A palletizing robot turns on a round steel drum. This part joins the drum's lower end to the floor frame. Heights are from the frame's deck, radii from the swing axis.

- Drum: shell of 840 outside and 820 inside diameter, welded on from above.
- Deck: 20 thick, with an 880 hole in its middle and eight M16 threads on a 1,000 circle, 45° apart.
- Nothing may stand out beyond the frame, which is 1,120 square.
- Load: 5.8 kNm of tilt in any direction. In a crash at the end of the swing, 30 kN also push sideways on the drum, 268 above the deck.
- The builder needs fixed points to hold the part on a machine table while its edge is worked.
- Indoors, dry; hands and feet touch the rim.
- 150 a year.

The drum's wall stands inside the deck's hole, so this part must carry the load outward to the bolts.

A flat ring cut from S235 plate does that and welds well. It is 1,100 across with an 800 hole, which leaves a 10 mm ledge inside the shell for a seam.

The crash tilts the drum by 30 kN x 0.268 m = 8.0 kNm. The 5.8 kNm act at the same time; taken as tilting the same way, they bring it to 13.8 kNm. Four bolts at 90° on the 1,000 circle see up to 13.8 kN each. From bolt to shell is 80 mm; over a strip 160 wide and 15 thick that bends the ring at 13,800 x 80 / 6,000 = 184 MPa, under the yield of 235. Without a crash it is 5,800 x 80 / 6,000 = 77 MPa, a third of yield.

All eight places get 18 mm holes. Four take the bolts; the other four hold the ring on the table while its top edge gets a 0.5 chamfer.

The model, in CadQuery:

```python
"""Base flange."""

import cadquery as cq

EDGE_BREAK = 0.5  # the chamfer on long cut edges that a hand meets

FLANGE_D = 1100
FLANGE_HOLE = 800
FLANGE_T = 15
BOLT_CIRCLE = 1000
BOLTS = 8  # every second hole takes a bolt
BOLT_HOLE = 18

result = (
    cq.Workplane("XY")
    .circle(FLANGE_D / 2)
    .extrude(FLANGE_T)
    .faces(">Z")
    .edges()
    .chamfer(EDGE_BREAK)
    .cut(cq.Workplane("XY").circle(FLANGE_HOLE / 2).extrude(FLANGE_T))
    .cut(
        cq.Workplane("XY")
        .polarArray(BOLT_CIRCLE / 2, 0, 360, BOLTS)
        .circle(BOLT_HOLE / 2)
        .extrude(FLANGE_T)
    )
)
```
